- Swinging arm that carries a three-fingered vial gripper, and the lower bearings of its wheels.
- Datum: swing axis, y along the arm, z=0 at the underside of the gripping end, mm.
- Swing shaft: flange face z=13, M2.5 threads at x=±8.6.
- Lid: z=10 to 13. Two posts, 4.6 across at the end, hang from it to z=4.5 at y=30 and 60 and take screws from below.
- Drive pulley on the swing axis: spigot 7.6 across, z=2.5 to 4.6. A 4 wide belt at z=8.4 runs to y=90.
- Sun wheel at y=90: journal 4.92.
- Three finger wheels, 10.5 from it at 30°, 150° and 270°: journals 11.92, z=-1.5 to 2.1; teeth 14.5 across, z=2.1 to 5.1, their lower edge bevelled 0.5 at 45° to clear a radius at the wall's foot.
- Vial caps pass below, up to z=-5.
- Loads: 20 g vial; 0.65 N m about the swing axis in a collision.
- 3,000 a year.

The arm is a thin closed box once its lid is on, light enough to start and stop quickly. A collision presses on the vial with 0.65 N m / 90 mm = 7 N, which walls of 1.3 mm in glass-filled polyamide carry.

Seen from above, the outline is a taut line round the hub and two of the finger wheels. Lobes of 8.8 mm radius leave about 0.2 mm round the wheels' teeth. Under the wheels the floor is 2 mm thick; behind them the underside steps up by 3 mm.

The wheels run straight in the floor. Moulded holes would not be round or well enough placed for meshing teeth, so they are cored under size and reamed in one jig: three of 12 mm and one of 5 mm.

Two bosses take the screws to the shaft's flange, and a hole of 7.9 mm holds the pulley's spigot ready for its shaft. Low rings round the two lid screws locate the lid by its posts.

The model, in CadQuery:

```python
"""Gripper arm."""

import math
import cadquery as cq

DRAFT = 1


def polar(radius, angle):
    return radius * math.cos(math.radians(angle)), radius * math.sin(math.radians(angle))


ARM = 90
MODULE = 0.5
GRIPPER_SEAM = 10
GRIPPER_BELLY = 3
GRIPPER_WALL = 1.3
GRIPPER_HUB_R, LOBE_R, HEAD_L = 12.3, 8.8, 21
SUN_TEETH = 15
PLANET_TEETH = 27
PLANET_BORE = 12
SUN_BORE = 5
ORBIT = MODULE * (SUN_TEETH + PLANET_TEETH) / 2
PLANET_ANGLES = (30, 150, 270)
PLANETS = [(polar(ORBIT, a)[0], ARM + polar(ORBIT, a)[1]) for a in PLANET_ANGLES]
PULLEY_SPIGOT = 7.6
HUB_SCREWS = [(-8.6, 0), (8.6, 0)]
LID_SCREWS = [(0, 30), (0, 60)]


def level(z):
    return cq.Workplane("XY", origin=(0, 0, z))


def rect(z, u0, u1, v0, v1):
    return level(z).center((u0 + u1) / 2, (v0 + v1) / 2).rect(u1 - u0, v1 - v0)


def hull(z, *circles):
    """The taut line round circles (u, v, radius), given anticlockwise."""
    ways = [math.atan2(b[1] - a[1], b[0] - a[0]) - math.acos((a[2] - b[2]) / math.dist(a[:2], b[:2])) for a, b in zip(circles, circles[1:] + circles[:1])]
    on = lambda c, t: (c[0] + c[2] * math.cos(t), c[1] + c[2] * math.sin(t))
    outline = level(z).moveTo(*on(circles[0], ways[-1]))
    for k, c in enumerate(circles):
        if k:
            outline = outline.lineTo(*on(c, ways[k - 1]))
        outline = outline.threePointArc(on(c, ways[k - 1] + (ways[k] - ways[k - 1]) % math.tau / 2), on(c, ways[k]))
    return outline.close()


LEAD_IN = 0.3


def gripper_outline(inset=0):
    return hull(GRIPPER_SEAM, (0, 0, GRIPPER_HUB_R - inset), *[(x, y, LOBE_R - inset) for x, y in PLANETS[:2]])


HEAD_FLOOR = 2
BELLY_FLOOR = GRIPPER_BELLY + 1.5


def gripper_rooms():
    belly = gripper_outline(GRIPPER_WALL).extrude(BELLY_FLOOR - GRIPPER_SEAM, taper=0.6)
    head = gripper_outline(GRIPPER_WALL).extrude(HEAD_FLOOR - GRIPPER_SEAM, taper=0.6).intersect(
        rect(GRIPPER_SEAM, -20, 20, ARM - HEAD_L + 2, ARM + 20).extrude(HEAD_FLOOR - GRIPPER_SEAM, taper=0.6)
    )
    return [room.faces("<Z").edges().fillet(GRIPPER_WALL / 2) for room in (belly, head)]


def moulded_gripper_arm():
    arm = gripper_outline().extrude(-GRIPPER_SEAM, taper=DRAFT).faces("<Z").edges().fillet(0.8)
    arm = arm.cut(rect(0, -20, 20, -20, ARM - HEAD_L).extrude(GRIPPER_BELLY, taper=DRAFT))
    for room in gripper_rooms():
        arm = arm.cut(room)
    hub_bosses = level(BELLY_FLOOR).pushPoints(HUB_SCREWS).circle(5.2 / 2).extrude(GRIPPER_SEAM - BELLY_FLOOR, taper=0.6)
    # locate the lid by its bosses
    lid_rings = level(BELLY_FLOOR).pushPoints(LID_SCREWS).circle(6.8 / 2).pushPoints(LID_SCREWS).circle(4.7 / 2).extrude(1)
    arm = arm.union(hub_bosses).union(lid_rings)
    hub_holes = level(GRIPPER_BELLY).pushPoints(HUB_SCREWS).circle(2.9 / 2).extrude(GRIPPER_SEAM - GRIPPER_BELLY)
    lid_holes = level(GRIPPER_BELLY).pushPoints(LID_SCREWS).circle(2.5 / 2).extrude(BELLY_FLOOR - GRIPPER_BELLY)
    spigot_hole = level(GRIPPER_BELLY).circle((PULLEY_SPIGOT + 0.3) / 2).extrude(BELLY_FLOOR - GRIPPER_BELLY)
    return arm.cut(hub_holes).cut(lid_holes).cut(spigot_hole)


blank = moulded_gripper_arm()

result = (
    blank.copyWorkplane(level(HEAD_FLOOR))
    .pushPoints(PLANETS)
    .cskHole(PLANET_BORE, PLANET_BORE + 2 * LEAD_IN, 90)
    .copyWorkplane(level(HEAD_FLOOR))
    .pushPoints([(0, ARM)])
    .cskHole(SUN_BORE, SUN_BORE + 2 * LEAD_IN, 90)
)
```
